The inner end of a scanner's drive, a round barrel 58 mm outside and 50 mm inside, needs a closing part that also carries the electronics round the shaft. From the barrel's centre, in the plane of its end, the barrel has four M2 threads on a 54 mm circle at 45°. An encoder reader inside is held by M2 screws at (±6, 17), and its 1.6 mm lead leaves at (0, 17). A slip ring, 12.5 mm across, enters through the middle and has two M2 clearance holes on a 19 mm circle along x. A circuit board stands outside on M3 threaded posts at (±14, ±14), and a 2.4 mm motor lead in a 6 mm bush passes at (0, −22). Loads are only the parts' own weight at 3 g. The scanner is made 400 times a year.

Flat interfaces on both sides and no real load point to a plain disc. I laser-cut it from 5052-H32 sheet, and only the threads remain to be tapped.

The thickness comes from those threads. At 3 mm the M3 posts get six turns and the slip ring's M2 screws seven, so no nuts are needed in a place where none could be held.

The disc is 60 mm across, 1 mm proud of the barrel all round, so it covers the end fully. The middle hole is 14.2 mm and leaves 0.85 mm round the slip ring, which its own two screws then position. The screws into barrel and reader pass through 2.4 mm holes, so the reader can be shifted slightly before it is tightened.

The part in FreeCAD (millimetres):

```python
"""Drive plate."""

import math

import FreeCAD as App
import Part
from FreeCAD import Vector

CLEAR = {2: 2.4, 2.2: 2.6, 2.5: 2.9, 2.9: 3.4, 3: 3.4, 4: 4.5}
PLATE_HOLE = 6
BARREL_D = 58
BACK_SCREW_R = 27
DRIVE_PLATE_T = 3
SLIP_SCREW_R = 9.5
DRIVER_HOLES = [(y, z) for y in (-14, 14) for z in (-14, 14)]


def ring_of(radius, count, first=0):
    return [(radius * math.cos(a), radius * math.sin(a)) for a in (math.radians(first + 360 * k / count) for k in range(count))]


def pegs(places, d, start, end):
    """A cylinder at each place (u, v), from one height to another."""
    return [Part.makeCylinder(d / 2, end - start, Vector(u, v, start)) for u, v in places]


CENTRE = [(0, 0)]
READER_SCREWS, READER_LEAD, DRIVE_LEAD = [(-6, 17), (6, 17)], (0, 17), (0, -22)

plate = pegs(CENTRE, BARREL_D + 2, 0, DRIVE_PLATE_T)[0]
for places, d in ((CENTRE, 14.2), ([DRIVE_LEAD], PLATE_HOLE), ([READER_LEAD], 4), (ring_of(BACK_SCREW_R, 4, 45) + READER_SCREWS, CLEAR[2]), (ring_of(SLIP_SCREW_R, 2), 2), (DRIVER_HOLES, 3)):
    plate = plate.cut(pegs(places, d, 0, DRIVE_PLATE_T))

result = plate
Part.show(result)
```
